This hollow piston carries the chuck of a stud welding head, and studs are fed through it. It rises 5 mm at each weld and passes 10 kA for 3 ms. Heights are from its lower end. A nut M20 x 1.5 holds the chuck there, centred by a sleeve with a 14 mm head, 3.8 mm high. Studs with 7.5 mm flanges arrive from the front through an 8.5 mm way, 35 degrees from vertical, that meets the axis at 14 mm. A 5 mm push rod passes a 10 mm gland and an O-ring 4.8 x 1.5 at 52 to 64 mm. Its 16 mm air piston works from 68 to 150 mm at 6 bar, fed by an M5 fitting at 73 mm. Ball bushes of 20 mm bore sit at 86 to 146 mm, a current collar at 148 to 164. A plug closes the top, held by a 3 mm cross pin at 159. The collar's dog screw, with a 3.5 mm point, keys the piston from the back at 159, and an M4 set screw from the left holds the gland at 57. Room is 21 mm across up to 61 mm, then 26 up to 86, with a slot 13 mm wide at the back, from 66 mm up, for the M5 fitting. Ten a year.

Balls run on the outside, so the piston is C45: turned and reamed soft, then skin-hardened from 82 to 149 mm and ground to 20 mm.

From below, a 10 mm bore, 62 mm deep, passes studs and takes the gland; a 7.5 mm step holds the seal. From above comes the 16 mm air cylinder. Its mouth widens to 17 mm, so that the plug's seal passes the cross holes unharmed.

A 20 mm skin would leave only 2 mm for the M5 fitting. A 25 mm band from 62 to 79 mm, with a flat for the gasket, gives it 3.5 mm. The stud window is 9.5 mm, wider than the way before it, so no ledge faces the stud.

Below the collar, the thinnest ring is in the 19.6 mm relief above the band, with 101 mm². At 99 A/mm² for 3 ms it warms by less than 2 K a weld.

CAD program (CadQuery, mm):

```python
"""Weld piston."""

import math
import cadquery as cq

CLEARANCE = {3: 3.4, 4: 4.5, 5: 5.5, 6: 6.6, 8: 9}
DOG_SEAT = {5: 3.7, 6: 4.1}
LEAD_IN = 0.5
GRID = 40
FOOT_H = 60
TABLE_Z = FOOT_H + GRID
UNDERLAY_T = 4
SHEET_T = 2
SHEET_Z = TABLE_Z + UNDERLAY_T
HEIGHT_SET = 20
Z_STROKE = 80
Z_OUT = 8
PLUNGE = 2
STUD_Z = SHEET_Z + SHEET_T + HEIGHT_SET + Z_STROKE - Z_OUT - PLUNGE
CHUCK_Z = STUD_Z + 3
CHUCK_L = 40
CHUCK_COLLAR = 5
SLEEVE_HEAD = 14
SLEEVE_SEAT = 4
PISTON_Z, PISTON_D, PISTON_L = CHUCK_Z + CHUCK_L + CHUCK_COLLAR, 20, 164
LOAD_BORE, LOAD_DEEP, AIR_BORE, AIR_FLOOR = 10, 62, 16, 68
MOUTH_D, MOUTH_L, MOUTH_TAPER = 17, 8, 1  # the seals pass the cross holes untouched
AIR_PORTS, PORT_FACE = ((11.5, 73), (8.5, 170)), 10  # (y, z) of their flats: the lower on the piston's band, the upper on its plug
BAND_D, BAND_Z, BAND_RELIEF = 25, (62, 79), 2
FEED_ANGLE = 35
FEED_Z = 258
WINDOW_D = 9.5
FEED_WAY = (0, -math.sin(math.radians(FEED_ANGLE)), math.cos(math.radians(FEED_ANGLE)))
GLAND_L = 10
ROD_SEAL_SEAT = 7.5
SEAL_W = 2
PUSH_ROD_D = 5
PISTON_THREAD_L = 12
CROSS_PIN_HOLE = 3.1
CROSS_PIN_Z = 403


def turned(*points):
    """Revolves a half section of (radius, z) points about the z axis."""
    return cq.Workplane("XZ").polyline(points).close().revolve(360, (0, 0), (0, 1))


def drilled(plane, origin, d, depth):
    """A round cutter from the origin along the plane's normal, or against it if the depth is negative."""
    return cq.Workplane(plane, origin=origin).circle(d / 2).extrude(depth)


low, high = BAND_Z
port_y, port_z = AIR_PORTS[0]
pin_z = CROSS_PIN_Z - PISTON_Z
r, band_r, groove_r, relief_r = PISTON_D / 2, BAND_D / 2, 17.6 / 2, PISTON_D / 2 - 0.2

body = turned(
    (0, 0), (r - 1, 0), (r, 1),
    (r, PISTON_THREAD_L), (groove_r, PISTON_THREAD_L),
    (groove_r, PISTON_THREAD_L + 3), (r, PISTON_THREAD_L + 3),
    (r, low), (band_r - LEAD_IN, low), (band_r, low + LEAD_IN),
    (band_r, high), (relief_r, high),
    (relief_r, high + BAND_RELIEF), (r, high + BAND_RELIEF),
    (r, PISTON_L - 0.3), (r - 0.3, PISTON_L), (0, PISTON_L),
)

rod_r = CLEARANCE[PUSH_ROD_D] / 2
bore = turned(
    (0, 0), (SLEEVE_HEAD / 2 + LEAD_IN, 0), (SLEEVE_HEAD / 2, LEAD_IN),
    (SLEEVE_HEAD / 2, SLEEVE_SEAT), (LOAD_BORE / 2, SLEEVE_SEAT),
    (LOAD_BORE / 2, LOAD_DEEP), (ROD_SEAL_SEAT / 2, LOAD_DEEP),
    (ROD_SEAL_SEAT / 2, LOAD_DEEP + SEAL_W), (rod_r, LOAD_DEEP + SEAL_W),
    (rod_r, AIR_FLOOR), (AIR_BORE / 2 - 0.25, AIR_FLOOR),
    (AIR_BORE / 2 - 0.25, AIR_FLOOR + 2), (AIR_BORE / 2, AIR_FLOOR + 2),
    (AIR_BORE / 2, PISTON_L - MOUTH_L - MOUTH_TAPER), (MOUTH_D / 2, PISTON_L - MOUTH_L),
    (MOUTH_D / 2, PISTON_L - LEAD_IN), (MOUTH_D / 2 + LEAD_IN, PISTON_L), (0, PISTON_L),
)

# the slanted way of the studs, from just past the piston's axis
window = (
    cq.Workplane(cq.Plane((0, FEED_WAY[1], FEED_Z - PISTON_Z + FEED_WAY[2]), (1, 0, 0), FEED_WAY))
    .circle(WINDOW_D / 2)
    .extrude(29)
)

piston = (
    body.cut(bore)
    .cut(drilled("XZ", (0, 0, port_z), 5, -BAND_D))
    .cut(drilled("XZ", (0, port_y, port_z), PORT_FACE, -BAND_D))  # a flat for the fitting's gasket
    .cut(drilled("XZ", (0, 0, pin_z), DOG_SEAT[5], -PISTON_D))  # for the collar's dog screw, which keeps the stud window to the front
    .cut(drilled("YZ", (-PISTON_D, 0, pin_z), CROSS_PIN_HOLE, 2 * PISTON_D))
    .cut(drilled("YZ", (0, 0, LOAD_DEEP - GLAND_L / 2), 4, -PISTON_D))
    .cut(window)
)

result = piston
```
